Three solenoid valves on a figure's back need one block to mount on and to share 6.5 bar air; one block is made a year. Each valve is 23.5 mm wide and 22 mm high, with its coil beyond the upper edge. From a valve's centre on the mounting face, its supply port is 3.5 mm below, and its M3 screws, seen facing the block, are at 7.5 mm left, 7.5 below and at 7.5 right, 7 above. The outer valves have one work port, 3.5 mm above centre; the middle one has two at that height, 5 mm to each side. Supply enters by a G1/8 fitting at one end and leaves by another at the far end. Each work port needs an M5 outlet for a tube fitting on the coil's side. Two M3 bolts from the valves' side fix the block to a flat plate behind it.

A one-off block of straight drillings is best milled from 6061-T6 bar: 88 × 22 × 19 mm, with the valves at 24 mm pitch.

A 6 mm gallery runs lengthwise, 11 mm behind the valves' face and level with their supply ports. It is drilled from both ends and meets in the middle, so each G1/8 thread opens straight into it and no plug is needed. A 2.5 mm hole joins it to each valve.

Work ports run back 11 mm and meet M5 outlets drilled from the coil side. These stop about 1.4 mm short of the gallery, the thinnest wall between pressures.

The fixing bolts lie 39.5 mm from the middle, where their 6 mm counterbores just clear the outer valves. They sit 6 mm toward the coil side, which leaves about 3 mm of wall to the G1/8 threads. Edges are broken by tumbling, and the block is flushed afterwards, since a chip would lodge in a valve's seat.

CAD program (FreeCAD, mm):

```python
"""Lower manifold."""

import FreeCAD as App
import Part
from FreeCAD import Vector

LEAD = 0.3  # lead-in of bores and threads
CLEAR = {3: 3.4, 4: 4.5, 5: 5.5}  # clearance holes
PITCH = {3: 0.5, 4: 0.7, 5: 0.8}
VALVE_PITCH = 24
MANIFOLD_T, MANIFOLD_H = 19, 22
LOWER_HALF = 44
LOWER_STATIONS = (-1, 0, 1)
MANIFOLD_BOLT_IN, MANIFOLD_BOLT_Z, MANIFOLD_BORE, MANIFOLD_BORE_DEPTH = 4.5, 6, 6, 5.5
GALLERY_D, GALLERY_Y, GALLERY_Z, FEED_D, WORK_Z, OUTLET_Y = 6, -11, -3.5, 2.5, 3.5, -11
OUTLET_DEPTH, OUTLET_THREAD, VALVE_THREAD = 8.8, 5.5, 5.8
FOUR_WAY_X = 5  # the middle valve has a work port to each side
G18_D, G18_PITCH, G18_DRILL, G18_DEPTH = 9.728, 0.907, 8.8, 6.5  # ISO 228 G1/8
VALVE_SCREWS = ((7.5, -7.5), (-7.5, 7))
RIGHT, LEFT = -1, 1
X, Y, Z = Vector(1, 0, 0), Vector(0, 1, 0), Vector(0, 0, 1)


def turned(outline, at=(0, 0, 0), along=Z):
    """A body of revolution from its (radius, height) outline."""
    points = [Vector(r, 0, h) for r, h in outline]
    body = Part.Face(Part.makePolygon(points + points[:1])).revolve(Vector(0, 0, 0), Z, 360)
    body.Placement = App.Placement(Vector(*at), App.Rotation(Z, along))
    return body


def hole(d, depth, at, along, lead=LEAD, point=True):
    """A drilled hole, from a face at `at` inward, with its lead-in and the drill's point."""
    r = d / 2
    mouth = [(r + lead, 0), (r, lead)] if lead else [(r, 0)]
    return turned([(0, 0), *mouth, (r, depth), (0, depth + (0.3 * d if point else 0))], at, along)


def tapped(d, depth, at, along, pitch=None, core=None, lead=LEAD):
    """A blind thread, and the tap drill's hole that runs on past it."""
    pitch = pitch or PITCH[d]
    return [
        hole(core or d - pitch, depth + 2 * pitch, at, along, 0),
        hole(d, depth, at, along, lead, False),
    ]


def manifold_bolts(half):
    return [k * (half - MANIFOLD_BOLT_IN) for k in (RIGHT, LEFT)]


def work_ports(station):
    return [station * VALVE_PITCH] if station else [k * FOUR_WAY_X for k in (RIGHT, LEFT)]


half = LOWER_HALF
stations = LOWER_STATIONS
ports = (RIGHT, LEFT)

bar = Part.makeBox(2 * half, MANIFOLD_T, MANIFOLD_H, Vector(-half, -MANIFOLD_T, -MANIFOLD_H / 2))

holes = []
for k in ports:
    mouth = (k * half, GALLERY_Y, GALLERY_Z)
    holes += tapped(G18_D, G18_DEPTH, mouth, X * -k, G18_PITCH, G18_DRILL)
# From two ends the drills meet in the middle
holes.append(hole(GALLERY_D, 2 * half, (-half, GALLERY_Y, GALLERY_Z), X, 0, False))
for x in (s * VALVE_PITCH for s in stations):
    holes.append(hole(FEED_D, -GALLERY_Y, (x, 0, GALLERY_Z), -Y, 0))
    for dx, z in VALVE_SCREWS:
        holes += tapped(3, VALVE_THREAD, (x + dx, 0, z), -Y)
for x in (x for s in stations for x in work_ports(s)):
    holes.append(hole(FEED_D, -OUTLET_Y, (x, 0, WORK_Z), -Y, 0))
    holes.append(hole(5 - PITCH[5], OUTLET_DEPTH, (x, OUTLET_Y, MANIFOLD_H / 2), -Z, 0))
    holes.append(hole(5, OUTLET_THREAD, (x, OUTLET_Y, MANIFOLD_H / 2), -Z, point=False))
for x in manifold_bolts(half):
    holes.append(hole(CLEAR[3], MANIFOLD_T, (x, 0, MANIFOLD_BOLT_Z), -Y, 0))
    holes.append(hole(MANIFOLD_BORE, MANIFOLD_BORE_DEPTH, (x, 0, MANIFOLD_BOLT_Z), -Y, point=False))

for tool in holes:
    bar = bar.cut(tool)

result = bar.removeSplitter()
Part.show(result)
```
